This shaft rocks a strip brush through 41 degrees, 80 times a minute, above a row of screws.

It turns in two sintered bronze flange bushes, bore 6 mm. Take the inner flange face of the left one as zero; the right one's inner flange face is at 106 mm. Each bush runs 8 mm outward from its face. The shaft is pushed in from the left, through both bushes, and must not wander lengthwise.

A lever with a 6 mm bore and an M4 set screw sits at -23.5 to -13.5 mm. The set screw comes from above when the brush hangs straight down. The brush hangs below the shaft on two M3 screws at 45.5 and 87.5 mm. Its height must be adjustable by 2 mm each way and then locked, with a spanner.

If the brush jams, the lever is pulled with 50 N at 26 mm. The room is dry, with no oiling after assembly. 400 a year.

Since it passes through both bushes, the shaft has one diameter all along: 5.92 mm, 0.08 mm less than the bores. Two grooves, 5 mm in diameter, take E-clips just inside the flanges, with about 0.2 mm play at each.

The brush screws go through 3.2 mm cross holes. Flats above seat their heads, and longer flats below seat the lock nuts, 14 mm long so that a spanner gets in. Another flat at the end stops the lever's set screw from slipping.

A jam gives 50 N x 26 mm = 1.3 N m. At a cross hole, where least metal is left, that means roughly 60 MPa of shear, which is low for this steel.

Wear in bushes that nobody oils again decides the material: 420 stainless, hardened to 48 HRC and ground centreless. Ends and grooves are turned and flats and holes milled before hardening. The shaft is 139.5 mm long.

CAD program (build123d, mm):

```python
"""Brush shaft, along z, with y up.

Its left end is at z = 0, and the left bush's inner flange face at z = 24.5.
The constants named X count from a point 94.5 to the left of that face.
"""

from build123d import *

PLATE_T = 8
RAIL_BULKHEAD_X = 85
DRUM_BULKHEAD_X = 202
BRUSH_SHAFT_D = 6
BRUSH_SHAFT_X = (70, 209.5)
BRUSH_SHAFT_PLAY = 0.08
BRUSH_SCREW_X = (140, 182)
BRUSH_FLAT = 2.3
BUSH_FLANGE = (14, 1.5)
CLIP_GROOVE, CLIP_T = 5, 0.7  # DIN 6799
CLIP_X = (RAIL_BULKHEAD_X + PLATE_T + BUSH_FLANGE[1] + 0.2, DRUM_BULKHEAD_X - BUSH_FLANGE[1] - 0.2 - CLIP_T)
LEVER_X = 71
LEVER_T = 10
STANDING = (Align.CENTER, Align.CENTER, Align.MIN)
PY = (0, 1, 0)


def at(point, way):
    """A place whose z axis points that way."""
    return Location(Plane(point, z_dir=way))


def block(x, y, z, mode=Mode.ADD):
    """A box between two values on each axis."""
    with Locations((min(x), min(y), min(z))):
        Box(abs(x[1] - x[0]), abs(y[1] - y[0]), abs(z[1] - z[0]), align=Align.MIN, mode=mode)


def boss(point, way, d, length, mode=Mode.ADD):
    with Locations(at(point, way)):
        Cylinder(d / 2, length, align=STANDING, mode=mode)


def bore(point, way, d, depth):
    boss(point, way, d, depth, Mode.SUBTRACT)


def outline(points, plane=Plane.XY, radius=0):
    """A polygon; a third number at a corner is its own radius."""
    with BuildSketch(plane) as sketch:
        corners = [p[:2] for p in points]
        clockwise = sum(a[0] * b[1] - b[0] * a[1] for a, b in zip(corners, corners[1:] + corners[:1])) < 0
        Polygon(corners[::-1] if clockwise else corners, align=None)
        for x, y, *own in points:
            if r := (own[0] if own else radius):
                fillet(sketch.vertices().sort_by_distance((x, y, 0))[0], r)
    return sketch.sketch


def turned(points, mode=Mode.ADD):
    """Revolves (radius, height) points about z."""
    revolve(outline(points, Plane.XZ), Axis.Z, mode=mode)


BRUSH_SHAFT_LENGTH = BRUSH_SHAFT_X[1] - BRUSH_SHAFT_X[0]
BRUSH_FLATS = [(x - BRUSH_SHAFT_X[0] - 4, x - BRUSH_SHAFT_X[0] + 4) for x in BRUSH_SCREW_X] + [(-1, LEVER_X + LEVER_T - BRUSH_SHAFT_X[0])]
NUT_FLATS = [(x - BRUSH_SHAFT_X[0] - 7, x - BRUSH_SHAFT_X[0] + 7) for x in BRUSH_SCREW_X]
CLIP_GROOVES = [(x - BRUSH_SHAFT_X[0] - 0.05, x - BRUSH_SHAFT_X[0] + CLIP_T + 0.05) for x in CLIP_X]

r, end = (BRUSH_SHAFT_D - BRUSH_SHAFT_PLAY) / 2, BRUSH_SHAFT_LENGTH
grooves = [p for a, b in CLIP_GROOVES for p in ((r, a), (CLIP_GROOVE / 2, a), (CLIP_GROOVE / 2, b), (r, b))]
with BuildPart() as shaft:
    turned([(0, 0), (r - 0.4, 0), (r, 0.4), *grooves, (r, end - 0.4), (r - 0.4, end), (0, end)])
    for span in BRUSH_FLATS:  # seats of the brush screws and the lever's set screw
        block((-r, r), (BRUSH_FLAT, 2 * r), span, Mode.SUBTRACT)
    for span in NUT_FLATS:  # seats of the lock nuts, with room for a spanner
        block((-r, r), (-BRUSH_FLAT, -2 * r), span, Mode.SUBTRACT)
    for x in BRUSH_SCREW_X:
        bore((0, -r, x - BRUSH_SHAFT_X[0]), PY, 3.2, 2 * r)

result = shaft.part
```
